- Packs a flat spring loop away from the plate it is fixed to, in a robot's yielding bumper.
- The loop is bent from strip 40 mm wide and 0.8 mm thick. It is 150 mm long and 54 mm deep, and stands midway in a 70 mm gap between two plates. One spacer goes at each side of it.
- Datum: middle of the loop's flat side. Four M5 screws pass through plate, spacer and strip at ±8 mm along the loop and ±12 mm across it.
- On one side the strip's two ends meet at the middle, 2 mm apart, and both must be held.
- The loop's free arms must be able to bend.
- Spring force up to 200 N; road spray.
- Eight per robot, 400 a year.

The gap leaves (70 - 54) / 2 = 8 mm at each side, so the spacer is an 8 mm plate. Across the loop it is 40 mm, the full width of the strip, which supports the strip edge to edge.

Along the loop I keep it to 30 mm. That leaves 7 mm from each screw's centre to the edge and still spans the joint between the strip's ends, with two screws in each end. A longer plate would hold more of the strip and stiffen the spring.

The holes are 5.5 mm, plain clearance for M5. Load is no concern: 200 N on 1,200 mm² is well under 1 MPa. Aluminium 6061 stands up to spray uncoated and mills quickly, several from one plate, with 3 mm corner radii.

CAD program (FreeCAD, mm):

```python
"""Loop spacer."""

import FreeCAD as App
import Part
from FreeCAD import Vector

LOOP_W = 40
LOOP_HOLES = (16, 24)
SPACER_T = 8


def rods(d, low, high, spots=((0, 0),)):
    """Round bars square to a plane, between two depths."""
    return [Part.makeCylinder(d / 2, high - low, Vector(x, y, low)) for x, y in spots]


def slab(w, h, r, low, high):
    """A rounded rectangle on a plane, between two depths."""
    box = Part.makeBox(w, h, high - low, Vector(-w / 2, -h / 2, low))
    uprights = [e for e in box.Edges if abs(e.CenterOfMass.z - (low + high) / 2) < 1e-6]
    return box.makeFillet(r, uprights)


def corners(w, h):
    return [(i * w / 2, j * h / 2) for i in (-1, 1) for j in (-1, 1)]


t = SPACER_T
hole = 5.5

plate = slab(30, LOOP_W, 3, 0, t)
plate = plate.cut(rods(hole, 0, t, corners(*LOOP_HOLES)))

result = plate
Part.show(result)
```
